A safety switch watches the end of a sprung chain rod that hangs through the top beam of a lift carriage. The switch sits on a 5 mm plate with slots for two M6 screws, and your part holds that plate from the beam's flat underside: the screws lie 30 and 52 mm below it, on a vertical line 55 mm along the beam from the rod's axis, where the plate's back stands 20 mm to one side of that axis. Around the rod are a spring and seats of 56 mm diameter, which must stay clear. The switch takes 20 N to force open, the carriage starts and stops many times an hour, and 120 pieces a year are wanted.

The load is tiny, but the switch must not shift, so the lug is a plain stiff plate: mild steel, 8 mm thick, 30 mm wide and 63 mm long, laser-cut and welded on edge under the beam.

Thickness comes from the thread. The two M6 holes are tapped straight through and get eight turns each, so no nut has to be held behind the plate while the switch is being set. The height adjustment lies in the switch plate's slots; the lug itself has only round holes.

At 30 mm wide, its near edge stands 40 mm along the beam from the rod's axis, which leaves at least 12 mm to the spring seats. The lower hole is 11 mm from the end. The two free corners are rounded to 6 mm, because hands work here when the switch is set.

The model, in CadQuery:

```python
"""Sensor lug. Y runs down from the beam's underside, and the switch plate lies against z = 0."""

import cadquery as cq

LUG, LUG_HOLES = (30, 63, 8), (30, 52)

size = LUG
d = 6
heights = LUG_HOLES

result = (
    cq.Workplane("XY")
    .box(*size, centered=(True, False, False))
    .edges("|Z and >Y")
    .fillet(6)
    .cut(
        cq.Workplane("XY")
        .pushPoints([(0, y) for y in heights])
        .circle(d / 2)
        .extrude(size[2])
    )
)
```
